On the side of a robot's shoulder, a cable harness runs over an 8 mm aluminium plate and needs a lid. The plate is a slot shape: two ends of 74 mm radius, centres 409.2 mm apart. Take the first centre, on the plate's face, as zero, with x towards the second. M6 threads lie at x = -40 and 449.2, y = ±50, and at x = 140 and 280, y = ±64. A gasket of the plate's outline, 1.2 mm thick when fitted, lies between. The harness is 32 mm thick with its axis 28 mm above the plate. Its clamp, at x = 62, spans y = -40 to 36 and is 52 mm high. At the second centre the harness leaves through a sleeve in the plate, whose flange is 104 mm across and stands 6 mm above the plate. The lid gets knocked by forks and cartons, and must keep out dust and splashes. We build 1,000 a year.

The lid has to be deep, smooth outside and tough enough for knocks. I cast it in A356, in sand over one core, with 5 mm walls and 1.5° draft. At 1,000 a year a pattern pays, and the shape needs no welding.

It follows the plate's outline and is 66 mm high. Its roof lies 62 mm above the plate inside, 10 mm clear of the clamp. The upper edge is rounded with 26 mm, so that a carton slides off.

The screws lie within the outline, so there is no outer flange to catch things. Each head stands in an open notch in the side, on a seat 12 mm above the rim. An M6 x 20 then reaches 6.8 mm into the 8 mm plate; from the roof it would need a screw over 70 mm long. The inside follows each notch, so the wall stays nearly even for casting, except in the feet under the seats: these are solid, 17 mm high as cast, and need chills in the mould. Only the rim, the seats, the holes and the inner sides of two feet are machined.

As cast, the two feet at the second centre clear the sleeve's flange by only 0.7 mm, which is too little for a face left as cast in sand: a foot that lands on the flange keeps the lid off its gasket. So the inner sides of these feet are milled back to a radius of 54 mm about that centre, up to 8 mm above the rim. That leaves 2 mm, and is done in the same set-up as the rim.

The part in CadQuery (millimetres):

```python
"""Duct cover. Its rim lies on z = 0, which is 1.2 mm above the plate's face, on the fitted gasket; x and y are the plate's."""

import math
import cadquery as cq

SHOULDER_OFFSET, SHOULDER_HEIGHT = 150, 565
STOCK, DRAFT = 3, 1.5  # machining stock and draft of the castings
CLEARANCE = 6.6
COUNTERBORE = 11
COVER_WALL = 5
TUNNEL_X, TUNNEL_Z = -170, 310
DUCT_RADIUS = 74
DUCT_LENGTH = math.hypot(SHOULDER_OFFSET - TUNNEL_X, SHOULDER_HEIGHT - TUNNEL_Z)
HEIGHT, EDGE, SEAT = 66, 26, 12
SPOTS = [(x, s * y) for x, y in ((-40, 50), (140, 64), (280, 64), (DUCT_LENGTH + 40, 50)) for s in (1, -1)]
DUCT_SCALLOP = 8.5  # radius of the notches that its screws stand in
DUCT_RELIEF_R, DUCT_RELIEF_HEIGHT = 54, 8  # the feet at the second centre are milled back to this radius about it, up to this height, to clear the sleeve's flange


def prism(r, z0, z1, edge):
    """The outline at z0, drawn up to z1 with draft, and rounded there."""
    return (
        cq.Workplane("XY", origin=(DUCT_LENGTH / 2, 0, z0))
        .slot2D(DUCT_LENGTH + 2 * r, 2 * r)
        .extrude(z1 - z0, taper=DRAFT)
        .faces(">Z")
        .edges()
        .fillet(edge)
    )


def duct_scallops(z0, grow=0):
    """The notches round the screws, open to the outside, which narrow from the top down to z0."""
    r, top = DUCT_SCALLOP + grow, HEIGHT + 1
    notches = []
    for x, y in SPOTS:
        dx, dy = (x - min(max(x, 0), DUCT_LENGTH)) / 3, y / 3
        notches.append(
            cq.Workplane("XY", origin=(x + dx / 2, y + dy / 2, 0))
            .slot2D(math.hypot(dx, dy) + 2 * r, 2 * r, math.degrees(math.atan2(dy, dx)))
            .extrude(top - z0, taper=DRAFT)
            .mirror("XY")
            .translate((0, 0, top))
        )
    return notches


# the skin, whose outline is drawn below the machining stock
skin = prism(DUCT_RADIUS - STOCK * math.tan(math.radians(DRAFT)), 0, HEIGHT, EDGE)
for notch in duct_scallops(SEAT + 2):
    skin = skin.cut(notch)

# the room inside, which leaves a wall round the notches
room = prism(DUCT_RADIUS - COVER_WALL, -STOCK - 3, HEIGHT - COVER_WALL, EDGE - COVER_WALL + 1)
for notch in duct_scallops(-10, COVER_WALL - 0.5):
    room = room.cut(notch)

relief = (
    cq.Workplane("XY", origin=(DUCT_LENGTH, 0, -1))
    .circle(DUCT_RELIEF_R)
    .extrude(DUCT_RELIEF_HEIGHT + 1)
)

result = (
    skin.cut(room)
    .cut(relief)
    .copyWorkplane(cq.Workplane("XY", origin=(0, 0, HEIGHT)))
    .pushPoints(SPOTS)
    .cboreHole(CLEARANCE, COUNTERBORE, HEIGHT - SEAT)
)
```
